Design the head that joins an exoskeleton's shank tube to its knee shaft. Measured from the knee axis and the rope's plane, the shaft is 10.04 mm thick, its 13 mm collar rests on the head 1 mm legward, and the inner bearing's face lies 15 mm legward. The carbon tube, 40 × 20 × 1 mm, starts 49.5 mm footward and spans 4 to 24 mm legward. The leg pushes it rearward with 290 N, 190 mm footward and 110 mm legward.

A rope pulley sits on the plane 4 mm legward. It needs an 18 mm pilot on the axis, a 7 mm peg 23 mm footward, and M3 threads at 24 footward and 9 to each side, and at 16 mm radius, 152° forward of footward. It brings 52 N·m. A guard is glued round the head under the pulley. Hipward and forward of the axis, beyond 20 mm, it takes the space from 4 to 8 mm legward, and its skirt starts 47 mm from the axis.

Two fixed stops must be met about 42 mm from the axis: one with the knee straight at 65 N·m, its face heading 146° forward of footward and 7 mm off the axis, the other at 120° of bend and 100 N·m, heading 11° rearward as seen from the bent link and 9 mm off. The first stop begins 8.5 mm legward, the other 14.2. Ten a year.

Pulley, stops and tube all meet here, so torque can pass straight between them and the shaft needs no key. It is simply pressed in.

The link is milled from 7075 bar. A tang of 37.4 × 17.4 mm enters the tube by 35.5 mm, with 0.3 mm of glue on every face, and two blind rivets lock it. It is hollow with 0.9 mm walls. Its section modulus of about 920 mm³ gives 57 MPa at 52 N·m and 109 at 100.

The arm widens from the 18 mm hub to the tube, and its flank meets the stop at full bend. A heel reaching 44.5 mm from the axis on the far side meets the one at straight, and is stepped down beyond the pulley's screw. Near the axis the back is cut to the bearing's face. From 26 mm outward the link is full depth, and arm and tang form one closed box against the leg's twist. In the tang that is 290 N × 96 mm, or 28 N·m, and shears the 0.9 mm walls at about 26 MPa.

CAD program (CadQuery, mm):

```python
"""Shank link. The link's head. It is pressed on the knee shaft, and takes the cuffs' bending and twist straight to the bearings. From the knee axis and the rope's plane, X runs footward, Y forward and Z away from the leg."""

import math
import cadquery as cq

MILL_R = 3.2
LONG_MILL_R = 5.2
BEARING_BORE = 10
BEARING_W = 9
INNER_BEARING_Z = -19.5
PULLEY_SCREW_AT, HEEL_SCREW_R, PULLEY_PLAY = (24, 9), 16, 0.05  # the screws keep off the neck of the arm, which twists most
PEG_X, PEG_D, PEG_H = 23, 7, 2.5  # takes the torque, and clocks the pulley
LINK_W = 40
LINK_Z, LINK_BACK_Z = -4, -24
LINK_WALL = 1
LINK_BOND = 0.3
HEAD_R = 48
HUB_D, HUB_TOP_Z, HUB_CHAMFER, LINK_TAP_L = 18, -1, 0.3, 7
HEEL_ANGLE, HEEL_L, HEEL_ROOT_R, HEEL_TIP_R, HEEL_STEP, HEEL_Z = 152, 42, 7, 2.5, 20, -8.5  # meets the extension stop
ARM_X, KEEL_X, KEEL_R, KEEL_WALL = 49.5, 26, 3, 2.5  # from the keel on, arm and tang are one closed box
TANG_X, TANG_WALL, TANG_EDGE_R, SHOULDER_R, BOX_R, TANG_POCKET_L = 85, 0.9, 1.2, 1, 6.2, 29
RIVET_X = 72
RIVET_PITCH = 18
RIVET_HOLE = 3.3


def polar(radius, angle, centre=(0, 0)):
    return centre[0] + radius * math.cos(math.radians(angle)), centre[1] + radius * math.sin(math.radians(angle))


def tangent(a, b):
    """Heading of the straight from circle a to circle b. A circle is (centre, radius), the radius negative if it is passed clockwise."""
    (ax, ay), (bx, by) = a[0], b[0]
    return math.degrees(math.atan2(by - ay, bx - ax) - math.asin((b[1] - a[1]) / math.dist(a[0], b[0])))


TANG_W, TANG_Z, TANG_BACK_Z = LINK_W - 2 * (LINK_WALL + LINK_BOND), LINK_Z - LINK_WALL - LINK_BOND, LINK_BACK_Z + LINK_WALL + LINK_BOND
HUB_BACK_Z = INNER_BEARING_Z + BEARING_W / 2
HEEL_TIP = polar(HEEL_L, HEEL_ANGLE)
FLANK_SLOPE = tangent(((0, 0), -HUB_D / 2), ((ARM_X, TANG_W / 2), 0))  # of the link's arm, which widens from its hub to the tube
PULLEY_HOLES = [PULLEY_SCREW_AT, (PULLEY_SCREW_AT[0], -PULLEY_SCREW_AT[1]), polar(HEEL_SCREW_R, HEEL_ANGLE)]
RIVETS = [(RIVET_X, side * RIVET_PITCH / 2) for side in (1, -1)]


def link_plan():
    """The link's head from the side: the hub with its heel, and the widening arm, with a radius in every inside corner, as a cutter leaves it."""
    hub = HUB_D / 2
    flank = 90 + FLANK_SLOPE
    side = polar(hub, flank)
    spread = HEEL_ANGLE + 90 - tangent(((0, 0), HEEL_ROOT_R), (HEEL_TIP, HEEL_TIP_R))
    root = spread - math.degrees(math.acos(HEEL_ROOT_R / hub))  # where the heel's sides leave the hub
    return (
        cq.Workplane("XY", origin=(0, 0, LINK_Z))
        .moveTo(ARM_X, -TANG_W / 2)
        .lineTo(ARM_X, TANG_W / 2)
        .lineTo(*side)
        .threePointArc(polar(hub, (flank + HEEL_ANGLE - root) / 2), polar(hub, HEEL_ANGLE - root))
        .lineTo(*polar(HEEL_TIP_R, HEEL_ANGLE - spread, HEEL_TIP))
        .threePointArc(polar(HEEL_TIP_R, HEEL_ANGLE, HEEL_TIP), polar(HEEL_TIP_R, HEEL_ANGLE + spread, HEEL_TIP))
        .lineTo(*polar(hub, HEEL_ANGLE + root))
        .threePointArc(polar(hub, (HEEL_ANGLE + root + 360 - flank) / 2), (side[0], -side[1]))
        .close()
        .offset2D(LONG_MILL_R)
        .offset2D(-LONG_MILL_R)
    )


def heel_step():
    """Beyond the pulley's screw the heel is lower, and passes under the guard."""
    plane = cq.Workplane("XY", origin=(0, 0, HEEL_Z))
    return (
        plane.center(-HEAD_R / 2, HEAD_R / 2)
        .rect(HEAD_R, HEAD_R)
        .extrude(-HEEL_Z)
        .cut(cq.Workplane("XY", origin=(0, 0, HEEL_Z)).circle(HEEL_STEP).extrude(-HEEL_Z))
    )


def tang_section(inset=0, radius=TANG_EDGE_R, narrower=0):
    """The tang seen from its end, or the hollow so far inside it."""
    return (
        cq.Sketch()
        .rect(TANG_W - 2 * (inset + narrower), TANG_Z - TANG_BACK_Z - 2 * inset)
        .vertices()
        .fillet(radius)
    )


def across(x):
    """The plane across the tang, centred on it."""
    return cq.Workplane("YZ", origin=(x, 0, (TANG_Z + TANG_BACK_Z) / 2))


BOX_X = KEEL_X + KEEL_WALL
BOX_TAPER = (ARM_X - BOX_X) * math.tan(math.radians(FLANK_SLOPE)) + TANG_WALL / 2

tang = across(ARM_X).placeSketch(tang_section()).extrude(TANG_X - ARM_X).faces(">X").edges().chamfer(HUB_CHAMFER)

# the root of the shoulder that the tube stops on
shoulder_mid = SHOULDER_R * (1 - math.sqrt(0.5))
shoulder = (
    cq.Workplane("XZ")
    .moveTo(ARM_X, TANG_Z)
    .lineTo(ARM_X + SHOULDER_R, TANG_Z)
    .threePointArc((ARM_X + shoulder_mid, TANG_Z + shoulder_mid), (ARM_X, TANG_Z + SHOULDER_R))
    .close()
    .extrude(TANG_W / 2 - TANG_EDGE_R, both=True)
)

# clear of the inner bearing and what holds it, with a radius at the keel
clearance = (
    cq.Workplane("XY", origin=(KEEL_X - HEAD_R, 0, HUB_BACK_Z - LINK_W / 2))
    .box(2 * HEAD_R, 2 * LINK_W, LINK_W)
    .edges("|Y")
    .fillet(KEEL_R)
)

arm_hollow = (
    across(BOX_X)
    .placeSketch(
        tang_section(TANG_WALL, BOX_R, BOX_TAPER),
        tang_section(TANG_WALL, BOX_R).moved(cq.Location((0, 0, ARM_X - BOX_X))),
    )
    .loft(ruled=True)
)
tang_hollow = across(ARM_X).placeSketch(tang_section(TANG_WALL, BOX_R)).extrude(TANG_X - ARM_X)
tang_pocket = across(TANG_X).placeSketch(tang_section(TANG_WALL, MILL_R)).extrude(-TANG_POCKET_L)
rivet_holes = (
    cq.Workplane("XY", origin=(0, 0, TANG_BACK_Z))
    .pushPoints(RIVETS)
    .circle(RIVET_HOLE / 2)
    .extrude(TANG_WALL, both=True)
)

# the pulley's pilot and peg
pilot = (
    cq.Workplane("XY", origin=(0, 0, LINK_Z))
    .circle((HUB_D - PULLEY_PLAY) / 2)
    .extrude(HUB_TOP_Z - LINK_Z)
    .faces(">Z")
    .edges()
    .chamfer(HUB_CHAMFER)
)
peg = (
    cq.Workplane("XY", origin=(PEG_X, 0, LINK_Z))
    .circle((PEG_D - PULLEY_PLAY) / 2)
    .extrude(PEG_H)
    .faces(">Z")
    .edges()
    .chamfer(HUB_CHAMFER)
)

link = (
    link_plan()
    .extrude(TANG_BACK_Z - LINK_Z)
    .union(tang)
    .union(shoulder)
    .cut(clearance)
    .cut(heel_step())
    .cut(arm_hollow)
    .cut(tang_hollow)
    .cut(tang_pocket)
    .cut(rivet_holes)
    .union(pilot)
    .union(peg)
)

result = (
    link.copyWorkplane(cq.Workplane("XY", origin=(0, 0, HUB_TOP_Z)))
    .pushPoints([(0, 0)])
    .cskHole(BEARING_BORE, BEARING_BORE + 2 * HUB_CHAMFER, 90)
    .copyWorkplane(cq.Workplane("XY", origin=(0, 0, LINK_Z)))
    .pushPoints(PULLEY_HOLES)
    .hole(3, LINK_TAP_L)  # M3
)
```
